A home battery has its data sockets in a flat steel plate on top. The circuit board behind them hangs upright under that plate, and this part carries it.

The board is 168 mm wide and 66 high, with its top edge 1 mm below the plate. Six M3 press-in standoffs, with 4.2 mm shanks, reach 10 mm back from its rear face. Seen from the front, four are 23 mm below the plate, at -79, -37, 28 and 79 mm from the middle. Two more are 62 mm below it, at ±79.

The plate's socket openings end just short of the board's rear face. Plate, board and bracket lift out together through a hatch whose rear edge is 29.5 mm behind that face. Live copper begins 93 mm either side of the middle; keep 3 mm off it. Allow 50 N downward from a hand pushing in a plug, 8.4 mm in front of the rear face. Indoors, 3,000 a year.

An angle does this job: an upright sheet for the standoffs and a flange under the plate. It is 1.5 mm DC01, laser-cut and folded once, then spot-welded to the plate and powder-coated with it.

The flange points rearward. Only 8.5 mm lies between the sheet and the board, and a forward flange would run into the board and the socket openings. It ends 25 mm behind the board's rear face, so it passes the hatch with 4.5 mm to spare. The length of 172 mm puts 7 mm of metal outside the end standoffs' centres and leaves 7 mm to the live copper.

A plug's 50 N acts 17.7 mm in front of the sheet, which makes 0.88 N·m. If only a quarter of the width bears it, less one standoff hole, the section is 38.8 x 1.5²/6 = 14.6 mm³ and the stress 61 MPa.

A window of 136 x 26 mm between the standoff rows saves about 40 g. Its corners have a radius of 8 mm.

CAD program (CadQuery, mm):

```python
"""Board bracket. The origin is at the middle of the board's width and height, 34 mm below the plate's underside,
on the upright sheet's rear face; y points up and z to the front."""

import cadquery as cq

HEIGHT = 800
SHEET = 1.5
DECK_Z = HEIGHT - 40  # top of the plate, from the battery's underside
TRAY_Z = DECK_Z - SHEET
STANDOFF_D = 4.2
LIGHTENING_R = 8
COMMS_W = 66
COMMS_Z = TRAY_Z - 1 - COMMS_W / 2
COMMS_BRACKET_L, COMMS_FLANGE, COMMS_WINDOW, COMMS_WINDOW_V = 172, 15, (136, 26), -10
COMMS_HOLES = [(-79, 11), (-79, -28), (79, 11), (79, -28), (-37, 11), (28, 11)]

top = TRAY_Z - COMMS_Z

# folded sheet, with SHEET as the bend's inner radius
bracket = (
    cq.Workplane("YZ")
    .moveTo(top, -COMMS_FLANGE)
    .lineTo(top, -SHEET)
    .tangentArcPoint((top - 2 * SHEET, SHEET), relative=False)
    .lineTo(-top, SHEET)
    .lineTo(-top, 0)
    .lineTo(top - 2 * SHEET, 0)
    .tangentArcPoint((top - SHEET, -SHEET), relative=False)
    .lineTo(top - SHEET, -COMMS_FLANGE)
    .close()
    .extrude(COMMS_BRACKET_L / 2, both=True)
)

holes = cq.Workplane("XY").pushPoints(COMMS_HOLES).circle(STANDOFF_D / 2).extrude(SHEET)
window = (
    cq.Workplane("XY")
    .center(0, COMMS_WINDOW_V)
    .rect(*COMMS_WINDOW)
    .extrude(SHEET)
    .edges("|Z")
    .fillet(LIGHTENING_R)
)

result = bracket.cut(holes).cut(window)
```
